- Locates a removable steel plate on its support; two bushes serve each plate.
- Datum: the support's top face, on the hole's axis.
- Below the datum: a 14 H7 bore, 8 mm deep, its mouth chamfered 0.5 mm. The bush must stay in it when the plate is lifted.
- Above: a recess in the plate, 4 mm deep. For one bush it is round, 22.000 to 22.033 mm across; for the other it is oblong, 22.000 to 22.050 mm wide. Play across it: 0.08 mm at most, never tight.
- The plate must rest on the support, not on the bush.
- An M10 screw passes down the axis into a thread under the bore.
- The plate has a nitrided surface and is often set down slightly off centre.
- 10,000 a year.

The bush has two diameters with opposite duties. The nose, 14.03 mm, is pressed into the support and stays there. The collar, 21.98 mm, leaves 0.02 mm of play in the smallest recess and just under 0.08 mm in the widest, with both diameters ground to js5.

The lengths stop short of their holes. A 3.5 mm collar leaves 0.5 mm above it, so it can't lift the plate, and a 7.5 mm nose can't bottom. The 10.6 mm bore clears the screw and leaves a nose wall of 1.7 mm.

A 0.5 mm fillet under the collar strengthens the step and sits in the bore's chamfered mouth. Chamfers of 0.4 mm lead both ends in.

At this volume the blank is cold formed and pierced. 16MnCr5 forms soft and then takes a hard case against the plate's knocks.

The model, in build123d:

```python
"""Bush. Its collar locates the plate, its nose is pressed into the seat; z = 0 is the seat's face."""

from build123d import *

BUSH_D, BUSH_DEPTH = 22, 4
NOSE_D, NOSE_DEPTH, NOSE_TIGHT = 14, 8, 0.03
BUSH_BORE, BUSH_PLAY, BUSH_END_PLAY, BUSH_CHAMFER, BUSH_FILLET = 10.6, 0.02, 0.5, 0.4, 0.5
BUSH_COLLAR = (BUSH_D - BUSH_PLAY, BUSH_DEPTH - BUSH_END_PLAY)  # diameter, length
BUSH_NOSE = (NOSE_D + NOSE_TIGHT, NOSE_DEPTH - BUSH_END_PLAY)

with BuildPart() as bush:
    with BuildSketch():
        Circle(BUSH_COLLAR[0] / 2)
    extrude(amount=BUSH_COLLAR[1])
    with BuildSketch():
        Circle(BUSH_NOSE[0] / 2)
    extrude(amount=-BUSH_NOSE[1])
    levels = bush.edges().filter_by(GeomType.CIRCLE).group_by(Axis.Z)
    chamfer(levels[0] + levels[-1], BUSH_CHAMFER)
    fillet(levels[1].sort_by(SortBy.RADIUS)[0], BUSH_FILLET)
    Hole(BUSH_BORE / 2)

result = bush.part
```
